A rubber track on a small beach tractor turns round an idler made of two equal wheel halves on a split hub. Design the half; we use 160 a year, and there is no money for press tools.

From the track's middle plane: the belt's guide horns stand 13 to 30 mm out and are 24 mm tall, and the wheel must straddle them. Flat rubber to run on extends to 64 mm. The hub offers a 58 mm pilot, 7 mm long, from a 63 mm shoulder at 33 mm. The axle is 109 mm from the belt's running face.

The tensioner can load the pair with 3.7 kN, always in the same direction while the wheel turns. Steering pushes the horns sideways against it. Sand and salt water are constant.

A dish with a flat web and a turned-out rim fits between horn and belt edge, and it can be spun from sheet over one turned mandrel. It is then trimmed and tumbled.

The web stands on the hub's shoulder at 33 mm, 3 mm clear of the horns. The rim, 218 mm across, points outward and ends at 62 mm, just inside the flat rubber. After the bend about 17 mm of straight rim carries the belt.

That puts each half's 1.85 kN some 18.5 mm outside the web, which bends it with 34 N m, once per turn. So this is a fatigue case. I use 4 mm S355; a 3 mm web would see 1.8 times the stress.

The hole is 58.4 mm, to slip over the pilot. The weld goes behind the web, on the hub's full 63 mm, where there is the most metal to hold it.

CAD program (CadQuery, mm):

```python
"""Idler dish. The web's back lies on z = 0, which is the hub's shoulder, 33 mm from the track's middle plane; the rim points outward, along +z.
Its fillet weld runs behind the web, on the hub's full diameter"""

import cadquery as cq

WELD_GAP = 0.4  # a cut hole over the bar that is welded into it
IDLER_D = 218
DISH_R = 8
DISH_W = 29
IDLER_DISH_T = 4
IDLER_PILOT = 58

d = IDLER_D
pilot = IDLER_PILOT
thickness = IDLER_DISH_T

bore_r = (pilot + WELD_GAP) / 2
outer_r = d / 2
inner_r = outer_r - thickness
bend_r = DISH_R + thickness

result = (
    cq.Workplane("XZ")
    .moveTo(bore_r, 0)
    .lineTo(outer_r - bend_r, 0)
    .tangentArcPoint((outer_r, bend_r), relative=False)
    .lineTo(outer_r, DISH_W)
    .lineTo(inner_r, DISH_W)
    .lineTo(inner_r, bend_r)
    .tangentArcPoint((inner_r - DISH_R, thickness), relative=False)
    .lineTo(bore_r, thickness)
    .close()
    .revolve(360, (0, 0, 0), (0, 1, 0))
)
```
